A flat spiral spring returns the pointer of a rev counter. Its inner end has to be fixed to the pointer's spindle, and this small part does that. It transmits 0.28 N mm at most, back and forth, for the life of the instrument.

Datum: the front face of a 2.8 mm collar on the spindle. Ahead of it the spindle is 2.015 mm in diameter for 3.2 mm, then 1.96. The part goes on from the front, up to the collar. The nearest fixed metal is 3.7 mm ahead of the datum.

The spring is bronze strip, 0.1 mm thick and 1.3 wide, with one edge level with the datum. Its first half turn follows a circle of 4.0 mm inside diameter, then it turns inward in a hook about 1 mm long. 40,000 a year.

I solder the spring in. That wants a surface the strip can lie against without being held, so I cut a notch across the rear face: 1 mm wide and 1.3 deep, the strip's own width. The hook lies on its floor and one wall, flush with the end.

The outside is 4 mm, so the spring's first half turn hugs it and starts true to the axis. The length is 3.2 mm, the full seat. That leaves 1.9 mm of unbroken ring ahead of the notch to carry the press fit, and 0.5 mm clear of the fixed metal in front.

The bore is 2.00 on the 2.015 seat, ample for 0.28 N mm. Its rear edge has a 0.15 mm chamfer. C360 brass suits both the automatic lathe and the solder. It is turned and reamed, and the notch is milled afterwards.

The model, in OpenSCAD:

```openscad
// Collet. Z runs rearward from its front end; the datum, the collar's front face, is at z = COLLET_H.

$fn = 96;

EDGE = 0.15;
SPINDLE_D = 2;
COLLET_D = 4;
COLLET_H = 3.2;
HAIR_W = 1.3;
NOTCH_W = 1;

eps = 0.01;

module notch() {
    translate([-COLLET_D / 2 - eps, -NOTCH_W / 2, COLLET_H - HAIR_W])
        cube([COLLET_D + 2 * eps, NOTCH_W, HAIR_W + eps]);
}

module collet() {
    difference() {
        rotate_extrude()
            polygon([
                [SPINDLE_D / 2, 0],
                [COLLET_D / 2, 0],
                [COLLET_D / 2, COLLET_H],
                [SPINDLE_D / 2 + EDGE, COLLET_H],
                [SPINDLE_D / 2, COLLET_H - EDGE]
            ]);
        notch();
    }
}

collet();
```
